The hand of a reticle robot turns about this fixed part, which also brings suction up to the hand. The datum is the floor of the arm's link on the wrist axis, in mm.

- Link: a 40 mm seat with a 3 thick floor; four M3 screws come up from below on a 15 radius, at 45° to the arm.
- Bearings: two of 12 x 21 x 5 with a 7.5 spacer, from z = 6.5 to 24. A nut, M12 x 0.75 and 3.5 high, clamps the inner rings.
- The turning hub, 33.5 across, starts at z = 5.5.
- Suction of 0.7 bar arrives by a tube fitting, M3, from the elbow side at z = 2.5.
- It leaves at the top to a 5 mm stem that turns with the hand. The stem's end is at z = 20 and its O-ring, 3.5 x 1 in a 3.6 groove, at z = 22.7.
- Load: 0.8 N m of tilt and 190 N of belt pull at z = 11.
- 150 a year.

One turned piece of 303 stainless serves as axle and air pipe. Seat, thread, seal bore and foot are cut in one chucking, so the stem's seal runs true with the bearings.

The foot is 39.96 mm across and 5 mm thick. It fills the link's seat, stays 0.5 mm under the turning hub, and has room for the M3 air port in its edge as well as four M3 threads. A 14 mm shoulder lifts the bearings to 6.5 mm. Their seat is 12 mm h6.

At the foot of that seat, the belt acts 4.5 mm higher: 190 × 4.5 + 800 = 1,655 N mm. With its bore, the section has a modulus of 164 mm³, so the stress is 10 MPa.

The bore is reamed to 5.2 mm. In the stem's 3.6 mm groove, the 1 mm O-ring is then squeezed to 0.8 mm. A bevel at the mouth leads the ring in. The bore meets the side port at the axis.

CAD program (OpenSCAD, mm):

```openscad
/* Wrist post. */

$fn = 96;

FIT = 0.04;  // comes off a spigot or spacer that slides into its bore
EDGE = 0.3;  // lead-in on turned edges and seats
JOINT_BORE = 12;  // 71801
JOINT_W = 5;
JOINT_SPACER = 7.5;
CLAMP_GAP = 0.4;  // leaves a screw's or nut's pull to the stack that it clamps
JOINT_INNER_LAND = 14;
JOINT_STACK = 2 * JOINT_W + JOINT_SPACER;
LIP = 1;  // under the outer rings of a joint
NUT_H = 3.5;
RELIEF_W = 1.3;
FITTING_THREAD = 3.5;
STEM_BORE = 5.2;
WRIST_FOOT = 40;
FOOT_T = 5;
WRIST_POST_SCREW_R = 15;
DIAGONALS = [45, 135, 225, 315];

Z_SHOULDER = FOOT_T + LIP + 0.5;
Z_RELIEF = Z_SHOULDER + JOINT_STACK + 0.5 - RELIEF_W;
Z_THREAD = Z_RELIEF + RELIEF_W;
HEIGHT = Z_THREAD + NUT_H - 0.5 - CLAMP_GAP;
eps = 0.01;

// A round piece: foot, land, seat of a bearing pair, relief, and the lock nut's thread.
module turned() {
    foot_r = (WRIST_FOOT - FIT) / 2;
    land_r = JOINT_INNER_LAND / 2;
    seat_r = JOINT_BORE / 2;
    relief_r = (JOINT_BORE - 1.2) / 2;

    rotate_extrude()
        polygon([
            [0, 0],
            [foot_r - EDGE, 0],
            [foot_r, EDGE],
            [foot_r, FOOT_T - EDGE],
            [foot_r - EDGE, FOOT_T],
            [land_r, FOOT_T],
            [land_r, Z_SHOULDER - EDGE],
            [land_r - EDGE, Z_SHOULDER],
            [seat_r, Z_SHOULDER],
            [seat_r, Z_RELIEF],
            [relief_r, Z_RELIEF],
            [relief_r, Z_THREAD],
            [seat_r, Z_THREAD],
            [seat_r, HEIGHT - EDGE],
            [seat_r - EDGE, HEIGHT],
            [0, HEIGHT]
        ]);
}

// Reamed from the top, with a countersunk mouth and the drill's point below.
module wrist_passage() {
    r = STEM_BORE / 2;
    drill_r = r - 0.1;
    sink = 0.5;
    bottom = FOOT_T / 2;

    rotate_extrude()
        polygon([
            [0, bottom - drill_r * tan(20)],
            [drill_r, bottom],
            [drill_r, bottom + 0.6],
            [r, bottom + 0.6],
            [r, HEIGHT - sink],
            [r + sink, HEIGHT],
            [r + sink, HEIGHT + eps],
            [0, HEIGHT + eps]
        ]);
}

// From the hose nipple in a post's foot to its axis.
module foot_port() {
    tap_r = 3 / 2;
    drill_r = 2.5 / 2;
    tap_depth = FITTING_THREAD + 1;
    depth = WRIST_FOOT / 2;

    translate([-WRIST_FOOT / 2, 0, FOOT_T / 2])
        rotate([0, 90, 0])
            rotate_extrude()
                polygon([
                    [0, -eps],
                    [tap_r, -eps],
                    [tap_r, tap_depth],
                    [drill_r, tap_depth],
                    [drill_r, depth],
                    [0, depth + drill_r * tan(20)]
                ]);
}

difference() {
    turned();
    wrist_passage();
    for (a = DIAGONALS)
        rotate([0, 0, a])
            translate([WRIST_POST_SCREW_R, 0, -eps])
                cylinder(d = 3, h = FOOT_T + 2 * eps);
    foot_port();
}
```
